Inside an oil damper, a steel pressure tube stands still while the outer tube is turned by hand to set the softness. Your piece closes the outer tube's lower end, turns with it, and covers or uncovers orifices. Datum: its underside, which rests on a flat.

- Outer tube: 33.9 outside, lower end at z = 2, M30 x 1 inside to z = 10, bore 28 from z = 12.5; seal there with an O-ring 24.5 x 2.
- Pressure tube: stem 11.94 up to z = 18, barrel 23.97 above, pressing down with 5.1 kN. The stem carries an O-ring 9.5 x 1.5 at z = 9 to 11, which seals in your bore.
- Orifices at 0°, z = 41 to 50.5, always open. Four more at -35, -55, -75 and -95°, z = 42 to 48, to open in turn.
- A 2 mm pin at 0°, z = 20.5, its tip 13.5 from the axis, must end the travel both ways, a quarter turn apart.

5,000 a year.

Plug and shutter are one piece, so the setting cannot slip between them. It is turned from 7075-T6 bar, with sleeve and stem bore in one chucking so that they run true.

The sleeve reaches z = 60 with a 1.5 mm wall. Its 24 mm bore has only 0.03 mm of play on the barrel, so it shuts the orifices it covers, and its 27 mm outside leaves an oil gap in the 28 mm bore. A window 14 mm high spans a quarter turn plus 3 mm at each end. The orifices at 0° therefore stay open at every setting, and the others appear one after another. A 3 mm slot lower down meets the pin at both ends of the turn.

The barrel stands on the floor at z = 18, where 5.1 kN gives about 19 MPa. Two 3 mm holes underneath take a pin wrench for the thread.

The part in OpenSCAD (millimetres):

```openscad
// Metering ring. Shuts the outer tube and turns with it; the window in its sleeve uncovers the orifices.

$fn = 96;
eps = 0.01;

M30_FINE_D = 30;
DRILL_POINT = 140;
ROD_BORE = 34;
DAMPER_D = ROD_BORE - 0.1;
DAMPER_BORE = 28;
PLUNGER_D = 12;
SLIP = 0.06;
METER_RIM_H = 2;
METER_THREAD_TOP = 10;
METER_FLOOR = 18;
METER_NECK = 24;
METER_H = 60;
METER_D = 24;
SLEEVE_D = 27;
SHUTTER_Z = 46;
SHUTTER_W = 14;
SHUTTER_R = 3;
STOP_PIN_Z = 2.5;
STOP_SLOT_W = 3;

// Contours: diameter, z, chamfer
METER_OUTSIDE = [
    [DAMPER_D, 0, 0.5], [DAMPER_D, METER_RIM_H, 0],
    [M30_FINE_D, METER_RIM_H, 0], [M30_FINE_D, METER_THREAD_TOP, 0.6],
    [DAMPER_BORE - SLIP, METER_THREAD_TOP, 0], [DAMPER_BORE - SLIP, METER_NECK, 0.2],
    [SLEEVE_D, METER_NECK, 0], [SLEEVE_D, METER_H, 0.3]
];

// Grooves: diameter, z, width
METER_RELIEF = [28.5, METER_RIM_H, 2];
METER_GROOVE = [24.8, 13.8, 2.7];
METER_LEAD = 0.8;
METER_INSIDE = [
    [PLUNGER_D, 0, 0.3], [PLUNGER_D, METER_FLOOR, METER_LEAD],
    [METER_D, METER_FLOOR, 0], [METER_D, METER_H, 0.3]
];
WRENCH_HOLE_D = 3;
WRENCH_HOLE_DEPTH = 4;
WRENCH_HOLE_AT = 10;
DOWEL_D = 2;

function toward(from, to, distance) = from + distance * (to - from) / norm(to - from);

// A turned contour as points [radius, z], with its chamfers cut.
function broken(contour, inside = false) =
    let (
        corners = [for (c = contour) [c[0] / 2, c[1]]],
        last = len(corners) - 1,
        along_face = [inside ? 1 : -1, 0],
        ring = concat([corners[0] + along_face], corners, [corners[last] + along_face])
    )
    [for (i = [0:last], side = contour[i][2] > 0 ? [0, 2] : [1])
        side == 1 ? corners[i] : toward(corners[i], ring[i + side], contour[i][2])];

function reversed(points) = [for (i = [len(points) - 1:-1:0]) points[i]];

function point_length(d) = d / 2 / tan(DRILL_POINT / 2);

// The profile that a turned piece is revolved from.
module half_section(outside, inside) {
    polygon(concat(broken(outside), reversed(broken(inside, true))));
}

// The profile of a groove that is cut in from the diameter from_d.
module groove_section(groove, from_d) {
    translate([groove[0] / 2, groove[1]])
        square([(from_d - groove[0]) / 2, groove[2]]);
}

// A drilled hole with its point, from z = 0 down.
module drilling(d, depth) {
    rotate_extrude()
        polygon([[0, eps], [d / 2, eps], [d / 2, -depth], [0, -depth - point_length(d)]]);
}

// An opening through a quarter of the sleeve, reaching past it on both sides.
module sleeve_cut(z, width, past, radius) {
    translate([-past, DAMPER_D - past, z])
        rotate([90, 0, 0])
            linear_extrude(DAMPER_D)
                hull()
                    for (x = [radius, DAMPER_D - radius], side = [-1, 1])
                        translate([x, side * (width / 2 - radius)])
                            circle(radius);
}

difference() {
    rotate_extrude()
        difference() {
            half_section(METER_OUTSIDE, METER_INSIDE);
            for (groove = [METER_RELIEF, METER_GROOVE])
                groove_section(groove, ROD_BORE);
        }

    // the window for the orifices
    sleeve_cut(SHUTTER_Z, SHUTTER_W, SHUTTER_R, SHUTTER_R);

    // the slot for the stop pin
    sleeve_cut(METER_FLOOR + STOP_PIN_Z, STOP_SLOT_W, DOWEL_D / 2, STOP_SLOT_W / 2);

    // for a pin wrench
    for (side = [-1, 1])
        translate([side * WRENCH_HOLE_AT, 0, 0])
            rotate([180, 0, 0])
                drilling(WRENCH_HOLE_D, WRENCH_HOLE_DEPTH);
}
```
